- Keeps drips from a water hose, or from a leaking cabinet top, off a 24 V supply and a row of relays.
- Datum: the top of the shelf that they stand on, at the cabinet's centre; x runs to the back.
- Supply: x = -272 to -148, y = 33 to 258, 41 mm high.
- Relays: x = -215 to -115, y = -242 to -14, 115 mm high. Their leads arch up to z = 155 and leave toward the back. Some climb on from there to the cabinet's top.
- The shelf's flat ends at x = -296. Only a tongue, y = ±150, runs on to x = -362, with M4 nuts at x = -313, y = ±120. In front of the shelf, water may fall freely.
- The cabinet's corner posts limit the width to y = ±271.5.
- The hose, 24 mm thick, crosses x = -300 at z = 211. From there it runs down in front of the shelf, at x = -345 to -364 and y = -200, to a coupling below.
- The supply and one of the relays carry 220 V, so a metal hood must be earthed. The shelf is.
- It must come off for service from the front. Sixty are needed a year.

Water may fall only in front of the shelf, so the roof slopes that way. It drops from z = 215 at x = -95 to z = 150 at x = -300, about 18°, then turns down as a front wall. Drips run over that edge and down the outside into the free space.

The roof reaches 20 mm behind the relays. The back stays open for leads and for warm air. The roof does not stop water that runs along a lead: without a loop, those from the cabinet's top fall all the way to the relays. So the wiring's designer is asked for a drip loop over the roof in every lead that comes to the relays from above it: down to z = 230, then up to z = 260 and round the roof's back edge, 20 mm clear of the cut sheet, to its arch. Its drips then land on the roof and run off to the front; behind the relays they would fall on the shelf and on leads that carry 220 V. The loops are tied to the cabinet's frame above and not to the hood, which slides out forward beneath them. Each tie grips the rising part just short of its top, so water on the tie runs back to the low point. The model below has only the hood. The leads as now laid still lack these loops, and until they have them, water can run in along them to the relays. Above the tallest relay body there is about 70 mm for the arching leads, and the front edge stays well below the hose.

At the bottom the wall turns forward as a 22 mm foot. Two 4.5 mm holes meet the tongue's nuts, where a hex key reaches the screws from the front. The foot is bedded in silicone there, so water cannot creep back under it. Silicone insulates, so the two screws also earth the hood through the nuts, and their heads must sit on bare metal. The hose hangs across the way out: before the hood comes off, it must be uncoupled, with the mains unplugged, and drawn aside.

It is 536 mm wide, 3.5 mm clear of the posts at each side. One sheet of 1.52 mm 5052 aluminium makes it, laser-cut and bent twice, at the wall's top and bottom. The alloy bends well and needs no coating against water.

The part in FreeCAD (millimetres):

```python
"""Drip hood. Roofs the 24 V supply and the DIN rail. Its foot reaches over the shelf's front edge, and is bedded in silicone on the tongue.
z = 0 is the room's floor; the shelf's top, from which the brief measures, lies at z = 456.52."""

import FreeCAD as App
import Part
from FreeCAD import Vector

SKIN_T = 1.52
BEND_R = 2
SHELF_Z = 455
SHELF_X = (-300, 298)
HOOD_HALF, HOOD_FOOT, HOOD_EAVES, HOOD_RIDGE, HOOD_SCREW = 268, 22, 150, (-95, 215), 120  # the hood sheds a leak of the hose, or of the deck, into the wet bay
SHELF_TOP = SHELF_Z + SKIN_T
S = SHELF_TOP


def folded(points, t, r, half, hollow=()):
    """A folded sheet, reaching half to each side of y = 0: points (x, z) run along one face, and the metal lies to their left. That face is outside each bend, unless hollow says so."""
    face = [Vector(px, 0, pz) for px, pz in points]
    lefts = [Vector(a.z - b.z, 0, b.x - a.x).normalize() for a, b in zip(face, face[1:])]
    back = [p + (m + n) * (t / (1 + m.dot(n))) for p, m, n in zip(face, [lefts[0], *lefts], [*lefts, lefts[-1]])]
    section = Part.Face(Part.makePolygon([*face, *back[::-1], face[0]]))
    section.translate(Vector(0, -half, 0))
    sheet = section.extrude(Vector(0, 2 * half, 0))
    for k, corner in enumerate(zip(face[1:-1], back[1:-1])):
        for p, radius in zip(corner[::-1] if hollow and hollow[k] else corner, (r + t, r)):
            sheet = sheet.makeFillet(radius, [e for e in sheet.Edges if (e.CenterOfMass - p).Length < 0.01])
    return sheet


def hood_screws():
    return [(SHELF_X[0] - HOOD_FOOT + 9, y) for y in (-HOOD_SCREW, HOOD_SCREW)]


x = SHELF_X[0]
hood = folded([(x - HOOD_FOOT, S), (x, S), (x, S + HOOD_EAVES), (HOOD_RIDGE[0], S + HOOD_RIDGE[1])], SKIN_T, BEND_R, HOOD_HALF, (False, True))
for sx, sy in hood_screws():
    hood = hood.cut(Part.makeCylinder(4.5 / 2, SKIN_T, Vector(sx, sy, S)))

result = hood
Part.show(result)
```
